Sliding arms carry the side guides of a sheet stacker, and each arm needs a track along its top and its bottom for flanged steel rollers. The arm's core is a channel 160 mm high with flanges 65 mm wide; between its end plates there are 1,435 mm for the track. The rollers have a tread 120 mm across and 70.5 mm wide between rims that stand 8 mm higher. One roller presses with up to 20 kN, and the arm moves at 100 mm/s over 600 mm, in scale dust. The yearly need is 80 tracks.

A plain flat bar, 70 x 15, is enough, but it must be bright-drawn. Its width is then 69.81 to 70 (h11), and it fits the roller's tread with 0.5 to 0.7 mm of side play, so the rims guide the arm and no machining is needed. A hot-rolled bar may be 71 wide, and would ride up on the rims.

The line contact settles the material. With 20 kN on 70 mm and a radius of 60, the pressure is 0.418 x √(20,000 x 210,000 / (70 x 60)) = 418 MPa. The greatest shear below the surface is about 0.3 of that, 125 MPa, which S355 bears without yielding.

The rims reach 8 mm down the strip's sides, so a thickness of 15 leaves 7 mm above the channel for the weld. The strip also stands 2.5 mm proud of the flange on each side, which gives the bead a corner to lie in. It is sawn to 1,435 and left unpainted.

CAD program (build123d, mm):

```python
"""Running strip. It lies along z, and its end at the side guide is at z = 780, not at the origin."""

from build123d import *

THICK = 20
MEDIUM = 15
ARM_IN = 760
ARM_OUT = 2230
STRIP_W = 70
STRIP_T = 15


def block(x0, x1, y0, y1, z0, z1, mode=Mode.ADD):
    with Locations(((x0 + x1) / 2, (y0 + y1) / 2, (z0 + z1) / 2)):
        Box(x1 - x0, y1 - y0, z1 - z0, mode=mode)


with BuildPart() as strip:
    block(-STRIP_T / 2, STRIP_T / 2, -STRIP_W / 2, STRIP_W / 2, ARM_IN + THICK, ARM_OUT - MEDIUM)

result = strip.part
```
